This contact holds the lower end of a 250 A blade fuse, pushed in from the front and drawn straight out.

- Datum: its underside, on a copper terminal, midway between two M6 screws 16 mm apart along the pole. Nuts are 10 mm across flats; screw ends rise 9.9 mm.
- The fuse is 135 mm long, with blades 6 mm thick and 20 mm deep. The upper contact stops its far end 131 mm up the pole, and seats its blade 30.8 mm in front.
- At least 14 mm of blade must always lie in this contact.
- Grip: about 120 N a side. A ring of 2.8 mm spring wire gives 95 N of push, 35.5 mm up. It also crosses 8.3 mm to each side, 15.4 mm up and 5.6 mm toward the fuse, and must stay captive.
- The fuse heats the contact.
- Make 30,000 a year.

The fuse has to be gripped, seated and kept from sliding lengthwise, and one bent strip of 2.5 mm copper does all three. It is made in a progressive die and tinned.

The two leaves are 20 mm wide and narrow to 4.9 mm, so a 6 mm blade spreads them. Their tips flare by 10° to a mouth of about 8.6 mm. Warm copper relaxes, so seats and eyes are provided for a steel ring. Beside the eyes 80 mm² is left: 250 / 80 = 3.1 A/mm².

A ledge lanced from one leaf stops the blade 30.8 mm up, level with the other contact. A tab on the same leaf bends across the far end, 12 mm below the datum. With the upper stop, a like tab, that makes 143 mm, so the fuse has at most 4 mm of play each way. A square-edged blade has less: it lies flat on the leaf and meets each tab's 2 mm inside bend where that starts, so 139 mm is left, or 2 mm each way. Pushed fully up, the fuse still has at least 14 mm of blade between the leaves.

The walls stand 23 mm apart, to clear the nuts.

CAD program (OpenSCAD, mm):

```openscad
// Clip post.

$fn = 96;
eps = 0.01;

M6_FIT = 6.2;
TONGUE_W = 14;
POST_SCREW_PITCH = 16;
POST_T = 2.5;
POST_R = 2.5;
POST_W = 28;
LEAF_W = 20;
FLARE_R = 6;
SHOULDER_Z = 10.5;
SHOULDER_ANGLE = 42;

// NH1 fuse, IEC 60269-2: blades 6 x 20, 135 over both, 18 in each clip
ROOT_GAP = 5.8;
THROAT_GAP = 4.9;
THROAT_Z = 41;
FLARE_L = 10.5;
FLARE_ANGLE = 10;

// lanced across the slot: it seats the fuse's blade level with the clip's top
LEDGE_W = 5;
LEDGE_L = 5;
LEDGE_Z = 29.5;

// bent across each clip's far end: the two centre the fuse
END_STOP_Z = 35;
END_STOP_W = 8;
END_STOP_L = 3;
END_STOP_R = 2;

// countersunk seats for the ring's ends
SEAT_HOLE = 2;
SEAT_D = 3.7;
SEAT_Z = 35.5;

// the ring is threaded through both shoulders, and swung up into its seats
EYE_D = 4;
EYE_X = 8.3;
EYE_Y = -5.6;

// Corners (x, z) of a leaf's middle line: foot, wall, shoulder, contact face and flare.
wall = (POST_W - POST_T) / 2;
root = (ROOT_GAP + POST_T) / 2;
throat = (THROAT_GAP + POST_T) / 2;
root_z = SHOULDER_Z + (wall - root) / tan(SHOULDER_ANGLE);
leaf_line = [
    [0, POST_T / 2],
    [wall, POST_T / 2],
    [wall, SHOULDER_Z],
    [root, root_z],
    [throat, THROAT_Z],
    [throat + FLARE_L * sin(FLARE_ANGLE), THROAT_Z + FLARE_L * cos(FLARE_ANGLE)]
];

function heading(a, b) = atan2(b.y - a.y, b.x - a.x);
function normal(h) = [-sin(h), cos(h)];

// One bend of the line with middle radius r, shifted to the left by d.
function bend(a, b, c, r, d) =
    let (
        h0 = heading(a, b),
        turn = heading(b, c) - h0,
        s = sign(turn),
        start = b - r * tan(abs(turn) / 2) * [cos(h0), sin(h0)],
        centre = start + s * r * normal(h0),
        steps = ceil(abs(turn) * $fn / 360)
    )
    [for (i = [0:steps]) centre + (d - s * r) * normal(h0 + turn * i / steps)];

// The whole line with rounded bends, shifted to the left by d.
function leaf_side(p, r, d) =
    let (n = len(p) - 1)
    concat(
        [p[0] + d * normal(heading(p[0], p[1]))],
        [for (i = [1:n - 1]) each bend(p[i - 1], p[i], p[i + 1], r, d)],
        [p[n] + d * normal(heading(p[n - 1], p[n]))]
    );

// On the outer face of the right leaf: x runs down the leaf, y along the pole, z outward.
module on_leaf(height) {
    lean = atan((root - throat) / (THROAT_Z - root_z));
    translate([throat, 0, THROAT_Z])
        rotate([0, 90 - lean, 0])
            translate([THROAT_Z - height, 0, POST_T / 2])
                children();
}

module leaf() {
    left = leaf_side(leaf_line, POST_R + POST_T / 2, POST_T / 2);
    right = leaf_side(leaf_line, POST_R + POST_T / 2, -POST_T / 2);
    rotate([90, 0, 0])
        linear_extrude(LEAF_W, center = true)
            polygon(concat(left, [for (i = [len(right) - 1:-1:0]) right[i]]));
}

// Rounds the two corners of the flare's tip.
module flare_corners() {
    tip = leaf_line[len(leaf_line) - 1];
    translate([tip.x, 0, tip.y])
        rotate([0, FLARE_ANGLE, 0])
            for (side = [0, 1])
                mirror([0, side, 0])
                    rotate([90, 0, 90])
                        linear_extrude(POST_T + 2 * eps, center = true)
                            translate([LEAF_W / 2 - FLARE_R, -FLARE_R])
                                difference() {
                                    square(FLARE_R + eps);
                                    circle(FLARE_R);
                                }
}

module seat() {
    translate([0, 0, -POST_T - 1])
        cylinder(d = SEAT_HOLE, h = POST_T + 1 + eps);
    translate([0, 0, -SEAT_D / 2])
        cylinder(r1 = 0, r2 = SEAT_D / 2 + eps, h = SEAT_D / 2 + eps);
}

module sprung_leaf() {
    eye_z = SHOULDER_Z + (wall - EYE_X) / tan(SHOULDER_ANGLE);
    difference() {
        leaf();
        flare_corners();
        on_leaf(SEAT_Z) seat();
        translate([EYE_X, EYE_Y, eye_z])
            rotate([0, 90 - SHOULDER_ANGLE, 0])
                cylinder(d = EYE_D, h = 2 * POST_T, center = true);
    }
}

// Two flared leaves, with the eyes and seats of a ring spring.
module sprung_leaves() {
    sprung_leaf();
    mirror([1, 0, 0]) sprung_leaf();
}

module end_stop() {
    rotate([90, 0, 90])
        linear_extrude(END_STOP_W, center = true)
            translate([LEAF_W / 2, -POST_T - END_STOP_R]) {
                intersection() {
                    difference() {
                        circle(END_STOP_R + POST_T);
                        circle(END_STOP_R);
                    }
                    square(LEAF_W);
                }
                translate([-eps, END_STOP_R])
                    square([2 * eps, POST_T]);
                translate([END_STOP_R, -END_STOP_L])
                    square([POST_T, END_STOP_L + eps]);
            }
}

// The fuse lies toward -y; the right leaf carries its ledge and its end stop.
module clip_leaves() {
    difference() {
        sprung_leaves();
        on_leaf(LEDGE_Z)
            translate([0, -LEDGE_W / 2, -POST_T - eps])
                cube([LEDGE_L, LEDGE_W, POST_T + 2 * eps]);
    }
    on_leaf(LEDGE_Z)
        translate([-POST_T / 2, -LEDGE_W / 2, -LEDGE_L - POST_T / 2])
            cube([POST_T, LEDGE_W, LEDGE_L + POST_T / 2]);
    on_leaf(END_STOP_Z) end_stop();
}

module end_foot() {
    hull()
        for (y = [-1, 1] * POST_SCREW_PITCH / 2)
            translate([0, y]) circle(d = TONGUE_W);
}

module contact_post() {
    difference() {
        union() {
            linear_extrude(POST_T) end_foot();
            clip_leaves();
        }
        for (y = [-1, 1] * POST_SCREW_PITCH / 2)
            translate([0, y, -eps])
                cylinder(d = M6_FIT, h = POST_T + 2 * eps);
    }
}

contact_post();
```
